- Lets the operator look into a switchgear compartment through its earthed steel front, and closes the opening against hands and tools.
- Datum: the centre of the opening, which is 190 mm wide and 136 mm high with 30 mm corner radii, in 2 mm sheet.
- The pane lies flat on the back of the sheet.
- A frame on the front sends four round bosses through the sheet, at 99 mm to each side and 66 mm up and down. Behind the sheet they are up to 6.8 mm thick and 3.7 mm long. A screw with an 11 mm washer goes into each from behind.
- The pane must be held without rattle, stay clear, and not splinter when struck.
- Temperature -5 to 40 °C, indoors.
- Each front has two such windows: 1200 a year.

A pane that may be struck and must not splinter rules out ordinary glass. I use clear polycarbonate sheet, 4 mm thick.

The thickness follows from the bosses. They end 3.7 mm behind the steel, so a 4 mm pane stands 0.3 mm proud of them and the washers clamp it. A 3 mm pane would lie loose, with the washers resting on the bosses.

At 220 × 154 mm it overlaps the opening by 15 mm at the sides and 9 mm above and below, and leaves 7 mm of material outside each hole.

The holes are 7.5 mm, at least 0.7 mm larger than the bosses. Over 198 mm and 45 degrees polycarbonate grows about 0.5 mm more than steel, and this play takes it up without stressing the holes.

Outline and holes are routed from sheet in one set-up. The pane is flat and symmetrical, so 1200 a year need no mould and it cannot be fitted the wrong way round.

The model, in build123d:

```python
"""Window pane."""

from build123d import *

def grid(us, vs):
    return [(u, v) for u in us for v in vs]


def both(size):
    return (-size, size)


ZERO = (0, 0)
RIGHT = (1, 0, 0)
REAR = (0, 1, 0)
UP = (0, 0, 1)
WINDOW_W = 220
WINDOW_H = 154
WINDOW_SCREWS = grid(both(99), both(66))
PANE_T = 4
CUT = Mode.SUBTRACT
PLANES = {"X": Plane.YZ, "Y": Plane.XZ, "Z": Plane.XY}
WAYS = {"X": Vector(RIGHT), "Y": Vector(REAR), "Z": Vector(UP)}


def panel(u0, u1, v0, v1, radius=0):
    with BuildSketch() as sketch:
        with Locations(((u0 + u1) / 2, (v0 + v1) / 2)):
            RectangleRounded(u1 - u0, v1 - v0, radius) if radius else Rectangle(u1 - u0, v1 - v0)
    return sketch.sketch


def window(centre, width, height, radius=0):
    return panel(centre[0] - width / 2, centre[0] + width / 2, centre[1] - height / 2, centre[1] + height / 2, radius)


def prism(axis, start, end, sketch, mode=Mode.ADD):
    """Extrudes a sketch along X (drawn in y, z), Y (x, z) or Z (x, y)."""
    extrude(Pos(WAYS[axis] * start) * (PLANES[axis] * sketch), amount=end - start, dir=WAYS[axis], mode=mode)


def rounds(axis, start, end, diameter, centres=(ZERO,), mode=Mode.ADD):
    with BuildSketch() as sketch:
        with Locations(*centres):
            Circle(diameter / 2)
    prism(axis, start, end, sketch.sketch, mode)


def holes(axis, start, end, diameter, centres=(ZERO,)):
    rounds(axis, start, end, diameter, centres, CUT)


with BuildPart() as pane:
    prism("Z", 0, PANE_T, window(ZERO, WINDOW_W, WINDOW_H, 8))
    holes("Z", 0, PANE_T, 7.5, WINDOW_SCREWS)

result = pane.part
```
